This is the visible spout of a kitchen mixer, carrying water from the tap's body to the aerator over the sink.

- It starts upright on a ring 100.2 mm above the worktop. The ring's land is 28 mm across, and a 25.8 mm plug on it reaches 8 mm into the tube.
- At the other end a bush with a 25.8 mm plug, 11 mm long, goes in, with a 28 mm lip against the tube's end. With its aerator, 24 mm across, it ends 5.5 mm beyond the tube.
- At least 220 mm free under the aerator, measured from the worktop.
- Top no higher than 380 mm.
- Outlet at least 160 mm from the upright axis.
- 60 N hung on the outlet; 5 bar if it is blocked.
- Drinking water to 60 °C; satin grey outside.
- 30,000 a year.

One tube with one bend reaches over the sink without a joint in view. It is brass C260, ductile enough to bend over a mandrel; drinking water calls for CW707R before sale.

The two plugs and lands set the section: 28 mm outside with a 1 mm wall leaves a 26 mm bore, and so a 0.1 mm brazing gap. Bending at the foot is 60 × 187 / 553 = 20 MPa.

The tube rises 127 mm, then bends on a 95 mm radius, 3.4 diameters, which a mandrel handles well. That puts its top at 336 mm and the outlet's centre 187 mm out. The bend stops at 153 degrees. A full half circle would bring the outlet down to 211 mm, too low for the pots; as built, 250 mm stays free. The stream leans 27 degrees outward in return. An 11 mm straight at the end takes the whole bush.

CAD program (CadQuery, mm):

```python
"""Spout tube.

z = 0 is the underside of the ring that the tube stands on, 97.2 mm above the
worktop; the tube starts on the ring's land at z = 3. The upright axis is z.
"""

import math

import cadquery as cq

TUBE_D, TUBE_WALL = 28, 1
TUBE_RISE, BEND_R, BEND_ANGLE = 127, 95, 153
TIP_L = 11  # the bend ends in a short straight that takes the whole outlet bush
RING_H = 3


def bend_point(angle):
    a = math.radians(angle)
    return (
        -BEND_R + BEND_R * math.cos(a),
        RING_H + TUBE_RISE + BEND_R * math.sin(a),
    )


path = (
    cq.Workplane("XZ")
    .moveTo(0, RING_H)
    .lineTo(0, RING_H + TUBE_RISE)
    .threePointArc(bend_point(BEND_ANGLE / 2), bend_point(BEND_ANGLE))
    .polarLine(TIP_L, BEND_ANGLE + 90)
)

tube = (
    cq.Workplane("XY")
    .workplane(offset=RING_H)
    .circle(TUBE_D / 2)
    .circle(TUBE_D / 2 - TUBE_WALL)
    .sweep(path)
)

result = tube
```
